- Seals the slanted joint between a robot's cast housing and its plastic cap against dust and splashes (IP54), at 0 to 50 °C.
- Datum: the centre of the housing's rim, in the plane of the rim.
- The rim is a flat oval land. Its opening measures 116.6 × 114.6 mm and its outer edge about 120.7 × 118.7 mm.
- The cap stops 1 mm above the land on supports of its own, so the seal carries no clamping load.
- The cap's lip hangs just inside the opening and must not catch the seal.
- It has to stay on the housing when the cap is lifted for service.
- Two in each arm: 2,000 a year.

With a fixed 1 mm gap and little force to spare from a plastic cap, a soft seal fits best. I take closed-cell EPDM foam, 1.5 mm thick, which the cap squeezes by a third. It is die cut from self-adhesive sheet, so it stays on the casting. The ring is 1.8 mm wide on a land of about 2 mm and starts 0.1 mm outside the opening, clear of the cap's lip. Because the rim is cut at a slant, a round ring would run off the land; the outline is therefore an oval of 120.4 × 118.4 mm, built from four arcs.

CAD program (CadQuery, mm):

```python
"""Shoulder gasket."""

import math
import cadquery as cq

DRAFT = 1
D, RIM, SLANT = 119, 52, 10.5
BELLY, BELLY_AT = 0.7, 4  # the barrels are fuller in the middle
RIM_WALL = 2.1
GASKET = 1.5
GASKET_WIDTH = 1.8


def tan(angle):
    return math.tan(math.radians(angle))


def spaced(count):
    return [360 * k / count for k in range(count)]


def barrel_r(z):
    return D / 2 + BELLY - (z - BELLY_AT) * tan(DRAFT)


def mouth_r():
    return round(barrel_r(RIM) - RIM_WALL, 1)


def gasket_axes():
    r = mouth_r() + GASKET_WIDTH + 0.1
    return r / math.cos(math.radians(SLANT)), r


def gasket_outline(inset=0):
    """Four arcs that follow the slanted rim.."""
    a, b = (v - inset for v in gasket_axes())
    at = lambda angle: (a * math.cos(math.radians(angle)), b * math.sin(math.radians(angle)))
    outline = cq.Workplane("XY").moveTo(*at(-45))
    for middle in spaced(4):
        outline = outline.threePointArc(at(middle), at(middle + 45))
    return outline.close()


seal = gasket_outline().extrude(GASKET).cut(gasket_outline(GASKET_WIDTH).extrude(GASKET))

result = seal
```
